A robot's motor driver sheds its heat into the painted steel wall that it is bolted to. This piece fills the joint.
- Driver base: flat, 140 x 80 mm, giving off an estimated 40 W.
- Wall: 1.5 mm steel with a powder coat, not perfectly flat.
- Four M6 weld studs at x = ±62, y = ±30 mm from the centre. Each has a foot 7.5 mm across and 0.9 mm high, larger than the driver's 6.6 mm holes.
- The driver must touch over its whole base, and its nuts must stay tight.
- Inside a sealed hull with vibration.
- Yearly need: 400, two in each robot.

The stud feet decide the thickness. They would hold the driver 0.9 mm off a bare wall, so the filler must be thicker than that, by more than the wall is out of flat. I choose very soft silicone sheet, 1.5 mm thick. As the nuts are tightened the pad is squeezed until the base lands on the feet, which then take the clamping force, so the nuts don't work loose on rubber.

A 1 mm sheet is too thin to touch everywhere. It can be squeezed by only 1 - 0.9 = 0.1 mm, and the sheet's own tolerance of about 0.1 mm can use that up, so a hollow in the wall keeps air under the base. At 1.5 mm the squeeze is 1.5 - 0.9 = 0.6 mm, and a tolerance of 0.15 mm still leaves 0.45 mm for hollows. The grade is very soft so that the nuts can draw the base down to the feet.

The pad covers the whole 140 x 80 mm base but for its holes. With a conductivity of 1.5 W/m K, 40 W across 0.0108 m² costs about 40 x 0.0015 / (1.5 x 0.0108) = 3.7 K before any squeeze, which is small. Paste would not fill a gap this thick.

Four 11 mm holes clear the feet by 1.75 mm all round, so the pad lies flat. Silicone spreads as it is squeezed. It could fill a gap of 0.5 mm and creep over the feet, and the nuts would then clamp on rubber after all. The holes leave 2.5 mm of pad at its ends. The outline is die cut, with 3 mm corners.

The part in OpenSCAD (millimetres):

```openscad
// Thermal pad.

$fn = 96;

DRIVER_SIZE = [140, 80, 32];
THERMAL_PAD_T = 1.5;  // before the nuts squeeze it to the height of the studs' feet, 0.9
STUD_HOLE = 11;  // clears the flange of an M6 weld stud, with room for the silicone to spread
DRIVER_STUDS = [for (x = [-62, 62], y = [-30, 30]) [x, y]];

module pad(length, width, t, holes = [], hole_d = 0) {
    linear_extrude(t)
        difference() {
            offset(r = 3)
                square([length - 2 * 3, width - 2 * 3], center = true);
            for (p = holes)
                translate(p)
                    circle(d = hole_d);
        }
}

pad(DRIVER_SIZE[0], DRIVER_SIZE[1], THERMAL_PAD_T, DRIVER_STUDS, STUD_HOLE);
```
